Cable drum, end wall. The drum holds 120 m of 7.7 mm tether on a 90 mm core, and the pack grows to 122 mm radius if its layers don't nest. Both ends should use the same piece.

From the drum's axis: a 38 mm hub passes through, and its 83.7 mm shoulder, against the inner face, has M4 threads at 31 mm radius at 45, 135, 225 and 315 degrees, and one more at 36 mm radius at 270 degrees for a cable clip on the outer face. The tether's inner end must pass from the core's surface to that face without a sharp bend or a bare edge; it leaves the core at 210 degrees.

A brake pad, 8 mm across, presses on the outer face at 129 mm radius with up to 38 N. A guide wheel passes at 135.6 mm radius, and nothing may touch it. The drum is hand-cranked and wet. 600 a year.

The diameter is squeezed from both sides. The brake pad's track reaches 133 mm radius and the guide wheel begins at 135.6, so I take 134. That also leaves 12 mm of rim above a full pack.

A flat disc needs only a laser: 3 mm of 5052, tumbled so that its edges don't cut cable or hands, then powder-coated. The centre hole is 38.3 mm and locates on the hub, and the screw holes are 4.5 mm.

For the tether's end there is a straight slot 12 mm wide and 28 mm long, square to the radius at 52 mm. It starts 1 mm outside the core, so the tether leaves the first layer directly. Its length lets the cable pass aslant, and its width leaves room for a 1 mm rubber edge strip. At the other end of the drum the same slot stays unused, and one drawing serves both.

The model, in CadQuery:

```python
"""Drum flange. The tether's inner end passes aslant through the slot, to its clip and its connector on the outer face."""

from math import cos, radians, sin
import cadquery as cq


def polar(r, angle):
    return r * cos(radians(angle)), r * sin(radians(angle))


CLEAR = {2: 2.2, 2.5: 2.7, 3: 3.4, 4: 4.5, 5: 5.5, 6: 6.6}
DRUM_R = 134
FLANGE_SHEET = 3
DRUM_HUB_D = 38
DRUM_SCREWS = [polar(31, 45 + 90 * k) for k in range(4)]
ANCHOR_SLOT = (28, 12)
ANCHOR_SLOT_R = 52
ANCHOR_SLOT_ANGLE = 210
CLIP_R = 36
CLIP_AT = (0, -CLIP_R)


sheet = (
    cq.Workplane("XY")
    .circle(DRUM_R)
    .circle((DRUM_HUB_D + 0.3) / 2)
    .pushPoints([*DRUM_SCREWS, CLIP_AT])
    .circle(CLEAR[4] / 2)
    .extrude(FLANGE_SHEET)
)

anchor_slot = (
    cq.Workplane("XY")
    .pushPoints([polar(ANCHOR_SLOT_R, ANCHOR_SLOT_ANGLE)])
    .slot2D(*ANCHOR_SLOT, angle=ANCHOR_SLOT_ANGLE + 90)
    .extrude(FLANGE_SHEET)
)

result = sheet.cut(anchor_slot)
```
